Design the front one of the tubes that blow preheated air into the smoke of a wood stove. It spans two air channels and helps to carry a 1.8 kg baffle board in the flame, at about 700 °C.

Datum: the tube's axis, midway between the channels. Their facing walls are at x ±258.5 and are 3 mm thick; behind each there is free depth out to x ±298.5. The left hole is 25.5 mm across. At its top is a fixed key, 3 mm wide and as thick as the wall, whose tip is 9.5 mm from the axis. The right hole is 25.5 mm wide and 28 high.

The tube needs at least 300 mm² of outlets, blowing evenly toward the door and slightly down. It must be free to grow, stay put in use, and come out by hand from inside the firebox, without tools. We need 2,000 a year.

Heat and hand removal decide this part. It is stainless 304 tube, 25 mm across with a 1.5 mm wall, sawn, milled and drilled in a jig.

At 537 mm it reaches 10 mm into each channel. Slid 15 mm to the right, its left end clears the left wall by 5 mm, so it can be tilted down and drawn out.

A 4 mm slot runs in from the left end, 7 mm off the axis, then turns round the tube to the top. The tube passes the key and locks with a turn of about 37°. Only this end is held. The right end slides in its hole as the tube grows.

Thirty holes of 3.75 mm give 331 mm². The tube is fed from both ends, through 2 × 380 mm² of bore, so the jets stay fairly even. They lie in one row 17 mm apart and point to the door, 20° down.

The model, in CadQuery:

```python
"""Front air tube."""

from math import cos, radians, sin
import cadquery as cq

DUCT = 3
BOX_X = 298.5
SIDE_DEEP = 40
CHANNEL_X = BOX_X - SIDE_DEEP
TUBE_D = 25
TUBE_WALL = 1.5
TUBE_L = 537
JET_SPAN = 493
JET_DIP = 20
JETS = {"Front": (30, 3.75), "Second": (30, 3.5), "Third": (20, 3.25), "Rear": (15, 3.25)}
KEY_SLOT = 4
KEY_X = -CHANNEL_X - DUCT / 2
KEY_SHIFT = 7


def polar(r, angle):
    return r * cos(radians(angle)), r * sin(radians(angle))


KEYWAY = [(-TUBE_L / 2 - KEY_SLOT, KEY_SHIFT), (KEY_X, KEY_SHIFT), (KEY_X, -0.5)]
JET_WAY = (0, *polar(1, 180 + JET_DIP))


def jets(name):
    count, diameter = JETS[name]
    plane = cq.Plane(origin=(0, *polar(TUBE_D / 2, 180 + JET_DIP)), xDir=(1, 0, 0), normal=JET_WAY)
    return (
        cq.Workplane(plane)
        .rarray(JET_SPAN / (count - 1), 1, count, 1)
        .circle(diameter / 2)
        .extrude(-2 * TUBE_WALL)
    )


name = "Front"

tube = (
    cq.Workplane("YZ")
    .circle(TUBE_D / 2)
    .circle(TUBE_D / 2 - TUBE_WALL)
    .extrude(TUBE_L / 2, both=True)
)

# twist lock
start, corner, end = KEYWAY
entry = (
    cq.Workplane("XY")
    .center((start[0] + corner[0]) / 2, KEY_SHIFT)
    .slot2D(corner[0] - start[0] + KEY_SLOT, KEY_SLOT)
    .extrude(TUBE_D)
)
turn = (
    cq.Workplane("XY")
    .center(KEY_X, (corner[1] + end[1]) / 2)
    .slot2D(corner[1] - end[1] + KEY_SLOT, KEY_SLOT, 90)
    .extrude(TUBE_D)
)

result = tube.cut(entry.union(turn)).cut(jets(name))
```
